We need a hood over the toggles of the right-hand 63 A breaker in a transfer switch, and over the arm that throws them, so that no finger reaches them. Measure x from the breaker's mid-length, y from its foot and z outward from its side next to the centre cover.

- Breaker: 36 mm wide; nose 45 mm long, top at y 64.5.
- Terminal shrouds beside the nose: tops at y 47.6, ribs from x ±25.1.
- Arm and toggles: turn about x -9, y 60.5, reaching 16.2 mm, and swing 34° to either side of upright. The arm is 10 mm wide, enters from the cover's side and ends at z 37.4.
- End plate: 46.8 x 8.4 mm, centred at y 60.5, with a 13 mm boss on the toggles' axis. Its 2.9 mm screws, at x ±19.7, have spacers that end at z 37.
- Centre cover: front at y 84. Its side leans from z -0.5 at y 47.6 to z -0.8 at the front.
- Front label: 26 x 18 mm.

Dry indoor cabinet. 30,000 a year.

The hood must clear a swinging arm, and the end plate's spacers leave just 1 mm in which to hold it. It is injection moulded in flame-retardant ABS V0, as it covers a 63 A breaker. The side toward the centre cover is open, because the arm enters there; the mould draws along the same direction. Walls are 1.8 mm, but 1 mm under the label and beside the end plate, with 0.5° draft.

- **Skirts:** they straddle the 45 mm nose with 0.6 mm a side at the open end, stand on the shrouds and stop 0.2 mm short of the ribs.
- **Ears:** 1 mm thick with 3.1 mm holes. They lie between breaker and spacers, so the end plate's two screws hold the hood as well.
- **End wall:** it starts above the end plate and is cut round the boss with 0.15 mm to spare. Its inside is 0.4 mm from the arm.
- **Roof:** slightly arched, with a flat field of 26.6 x 18.6 mm for the label. The field is sunk across the draw, and its edge toward the end wall is 0.6 mm high, so the mould needs a slide there.

The model, in OpenSCAD:

```openscad
// Hood. x and y are the brief's; z counts from the middle of the switch,
// so the breaker's side next to the centre cover lies at z 35.

$fn = 96;
eps = 0.01;
SLICE = 0.001;

DRAFT = 0.5;
HOOD_W = 49.8;
HOOD_X = [34.6, 74.6];
HOOD_TOP = 84.2;
HOOD_EAVE = 81.8;
HOOD_WALL = 1.8;
HOOD_LABEL = [26, 18];
PLATE = [46.8, 8.4, 2.5];
PLATE_BOSS = 13;
POLE = 18;
BREAKER_X = 53;
NOSE = 22.5;
SHROUD_TOP = 47.6;
PLATE_SCREWS = [[-19.7, 60.5], [19.7, 60.5]];
TOGGLE = [-9, 60.5];

CORNER = 1;       // between the flanks and the crown
END_FILLET = 0.6; // round the closed end

inner = HOOD_X[0];
outer = HOOD_X[1];
flank = BREAKER_X + POLE;

function arc(c, r, a0, a1, n) =
    [for (i = [0 : n]) let (a = a0 + (a1 - a0) * i / n) c + r * [cos(a), sin(a)]];

function draft_at(z) = (z - inner) * tan(DRAFT);

module rect(x0, x1, y0, y1) {
    translate([min(x0, x1), min(y0, y1)])
        square([abs(x1 - x0), abs(y1 - y0)]);
}

module discs(d, centres) {
    for (c = centres)
        translate(c) circle(d = d);
}

// A flat-sided profile with an arched crown, drawn in by the draft on all sides.
module hood_profile(inset, foot, draft = 0) {
    half = HOOD_W / 2 - inset;
    rise = HOOD_TOP - HOOD_EAVE;
    crown_r = (half * half + rise * rise) / (2 * rise);
    crown_y = HOOD_TOP - inset - crown_r;
    corner_x = half - CORNER;
    corner_dy = sqrt(pow(crown_r - CORNER, 2) - pow(corner_x, 2));
    corner_y = crown_y + corner_dy;
    a = atan2(corner_dy, corner_x);
    crown = arc([0, crown_y], crown_r - draft, a, 180 - a, 40);
    polygon(concat(
        [[-half + draft, foot + draft], [half - draft, foot + draft]],
        arc([corner_x, corner_y], CORNER - draft, 0, a, 16),
        [for (i = [1 : len(crown) - 2]) crown[i]],
        arc([-corner_x, corner_y], CORNER - draft, 180 - a, 180, 16)
    ));
}

module hood_slice(z, inset, foot, draft) {
    translate([0, 0, z])
        linear_extrude(SLICE) hood_profile(inset, foot, draft);
}

module hood_body() {
    foot = SHROUD_TOP + 0.05;
    fillet_z = outer - END_FILLET;
    fillet_in = draft_at(fillet_z) + END_FILLET / cos(DRAFT);
    steps = 12;
    hull() {
        hood_slice(inner, 0, foot, 0);
        for (i = [0 : steps]) {
            a = DRAFT + (90 - DRAFT) * i / steps;
            hood_slice(fillet_z + END_FILLET * sin(a) - SLICE, 0, foot,
                       fillet_in - END_FILLET * cos(a));
        }
    }
}

module hood_cavity() {
    top = outer - HOOD_WALL;
    hull() {
        hood_slice(inner - eps, HOOD_WALL, 0, draft_at(inner - eps));
        hood_slice(top - SLICE, HOOD_WALL, 0, draft_at(top));
    }
}

difference() {
    union() {
        difference() {
            hood_body();
            hood_cavity();

            // the skirts stop short of the end plate
            rotate([90, 0, 90])
                linear_extrude(2 * HOOD_W, center = true)
                    polygon([[0, flank - 1], [TOGGLE[1] - 4.4, flank - 1],
                             [TOGGLE[1] - 4.2, outer + 1], [0, outer + 1]]);

            translate([0, 0, flank + 1])
                linear_extrude(3) {
                    rect(-PLATE[0] / 2 - 0.15, PLATE[0] / 2 + 0.15,
                         0, TOGGLE[1] + PLATE[1] / 2 + 0.15);
                    discs(PLATE_BOSS + 0.3, [TOGGLE]);
                }
        }

        // ears under the end plate
        translate([0, 0, flank])
            linear_extrude(1)
                difference() {
                    union() {
                        discs(6.4, PLATE_SCREWS);
                        for (x = [-1, 1])
                            rect(x * 20, x * (NOSE + 1), TOGGLE[1] - 3.2, TOGGLE[1] + 3.2);
                    }
                    discs(3.1, PLATE_SCREWS);
                }
    }

    // label recess
    translate([0, HOOD_TOP - 0.9 + 2, (inner + outer) / 2])
        rotate([90, 0, 0])
            linear_extrude(2)
                offset(r = 2.3) offset(delta = -2.3)
                    square([HOOD_LABEL[1] + 0.6, HOOD_LABEL[0] + 0.6], center = true);
}
```
